A rail trolley's wheel turns between two upright members whose inner faces are 111 mm apart; design the one that closes an undriven side. From the axle's centre: it holds a 6207 bearing (72 x 17 mm) that loads it with 4.2 kN, and it spans 360 mm between two side plates whose heads reach from 97.5 to 32.5 mm below the axle, with M10 screws at 53.5 and 71.5 mm below and 6 mm dowels at 41.5 and 83.5 mm, all 10 mm behind the inner face. Two guide rollers on M12 studs hang 130 mm to either side, seated 92.5 mm below and 10 mm behind the inner face, and a 130 mm round cover with four M8 screws on a 100 mm circle shuts the bearing's outside. The bearing pair must not be preloaded by the frame's tolerance; 180 are needed a year, for a damp hall.

This is a short beam with a bearing in its middle. I cut it from 20 mm S355 plate by laser: that thickness takes the 17 mm bearing and leaves a 2.8 mm shoulder, and it puts the roller studs in mid-plate.

The beam is 60 mm deep at its ends. A 65 mm radius boss rises round the seat to match the cover. Under the seat 56.5 mm of depth remains, so 2.1 kN x 180 mm over 20 x 56.5²/6 gives 36 MPa.

The seat is 17.2 mm deep. The spare 0.2 mm lets the outer ring float, so the frame can't squeeze the pair. The ends are milled square and the seat is bored from them, which sets the axle true to the side plates. Screw and dowel holes enter the milled ends, and the M12 threads enter the lower edge, 20 mm deep. The dowel holes are reamed through side plate and beam together, with the frame bolted up, and those pieces then stay together as a set. Outline edges are broken by 0.3 mm for handling.

The part in OpenSCAD (millimetres):

```openscad
// Cheek.

$fn = 96;

WHEEL_D = 225;
AXLE_Z = WHEEL_D / 2;
PLATE_T = 20;
TROLLEY_INSIDE = 360;
HEAD_TOP = 80;
GUIDE_X = 130;
CHEEK_BOTTOM = 20;
CHEEK_BOSS = 65;
CHEEK_PCD = 100;
CHEEK_SCREW_Z = [41, 59];
CHEEK_DOWEL_Z = [29, 71];
BEARING_D = 72;
BEARING_W = 17;
BEARING_SHOULDER = 62;
BEARING_FLOAT = 0.2;  // at each cheek's shoulder, so that the frame's tolerance never preloads the pair
BEARING_SEAT = BEARING_W + BEARING_FLOAT;
CAP_THREAD = 8;
H7 = 0.02;
BOTH = [-1, 1];
COARSE = [[10, 1.5], [12, 1.75]];
CORE = [[10, 8.5], [12, 10.2]];
LEAD_IN = 0.5;
EDGE_BREAK = 0.3;  // on cut edges that hands meet, where a piece is too large to tumble
DOWEL_D = 6;
DOWEL_L = 32;
CHEEK_FILLET = 25;
eps = 1;

// from the axle
bottom = CHEEK_BOTTOM - AXLE_Z;
top = HEAD_TOP - AXLE_Z;


function arc(x, y, r, angles) = [for (a = angles) [x + r * cos(a), y + r * sin(a)]];

// The whole outline of a half that lies at x > 0.
function mirrored(half) = concat(half, [for (i = [len(half) - 1:-1:0]) [-half[i][0], half[i][1]]]);

function cheek_outline(inset = 0) =
    let (half = TROLLEY_INSIDE / 2 - inset)
    mirrored(concat(
        [[half, bottom + inset], [half, top - inset]],
        arc(CHEEK_BOSS + CHEEK_FILLET, top + CHEEK_FILLET, CHEEK_FILLET + inset, [270:-2:180]),
        arc(0, 0, CHEEK_BOSS - inset, [0:2:88])
    ));

// The plate, with the outline of its two faces broken.
module plate() {
    // height and inset of each ring of points
    rings = [[0, EDGE_BREAK], [EDGE_BREAK, 0], [PLATE_T - EDGE_BREAK, 0], [PLATE_T, EDGE_BREAK]];
    n = len(cheek_outline());
    polyhedron(
        points = [for (ring = rings) for (p = cheek_outline(ring[1])) [p[0], p[1], ring[0]]],
        faces = concat(
            [[for (i = [0:n - 1]) i]],
            [for (k = [0:2]) for (i = [0:n - 1])
                let (j = (i + 1) % n)
                [k * n + i, (k + 1) * n + i, (k + 1) * n + j, k * n + j]],
            [[for (i = [n - 1:-1:0]) 3 * n + i]]
        ),
        convexity = 6
    );
}

// Holes start at the origin and run along +z.
module drill(d, sink, floor) {
    r = d / 2;
    rotate_extrude()
        polygon(concat(
            [[0, -eps], [sink / 2, -eps], [sink / 2, 0], [r, sink / 2 - r]],
            floor
        ));
}

module tapped(d, wall) {
    drill(d, d + 2 * LEAD_IN, [[d / 2, wall + eps], [0, wall + eps]]);
}

module blind_tapped(d, thread) {
    low = lookup(d, CORE) / 2;
    depth = thread + 3 * lookup(d, COARSE);
    drill(d, d + 2 * LEAD_IN,
          [[d / 2, thread], [low, thread], [low, depth], [0, depth + low / tan(59)]]);
}

module dowel_seat() {
    d = DOWEL_D - H7;
    depth = DOWEL_L - PLATE_T + 2;
    drill(d, DOWEL_D + 1, [[d / 2, depth], [0, depth + d / 2 / tan(59)]]);
}

module cheek_holes() {
    for (s = BOTH) {
        for (z = CHEEK_SCREW_Z)
            translate([s * TROLLEY_INSIDE / 2, z - AXLE_Z, PLATE_T / 2])
                rotate([0, -90 * s, 0])
                    blind_tapped(10, 23);
        for (z = CHEEK_DOWEL_Z)
            translate([s * TROLLEY_INSIDE / 2, z - AXLE_Z, PLATE_T / 2])
                rotate([0, -90 * s, 0])
                    dowel_seat();
        translate([s * GUIDE_X, bottom, PLATE_T / 2])
            rotate([-90, 0, 0])
                blind_tapped(12, 20);
    }
}

module cap_holes() {
    for (a = [45, 135, 225, 315])
        translate([CHEEK_PCD / 2 * cos(a), CHEEK_PCD / 2 * sin(a), PLATE_T])
            rotate([180, 0, 0])
                tapped(CAP_THREAD, PLATE_T);
}

// The seat is H7 and opens toward the wheel; the shoulder behind it stops the bearing's outer ring.
module bearing_seat() {
    seat = BEARING_D / 2;
    shoulder = BEARING_SHOULDER / 2;
    rotate_extrude($fn = 180)
        polygon([
            [0, -eps], [seat + LEAD_IN, -eps], [seat + LEAD_IN, 0], [seat, LEAD_IN],
            [seat, BEARING_SEAT], [shoulder, BEARING_SEAT],
            [shoulder, PLATE_T + eps], [0, PLATE_T + eps]
        ]);
}

// Carries one wheel bearing and two guide rollers; z = 0 faces the wheel.
module cheek() {
    difference() {
        plate();
        bearing_seat();
        cap_holes();
        cheek_holes();
    }
}

cheek();
```
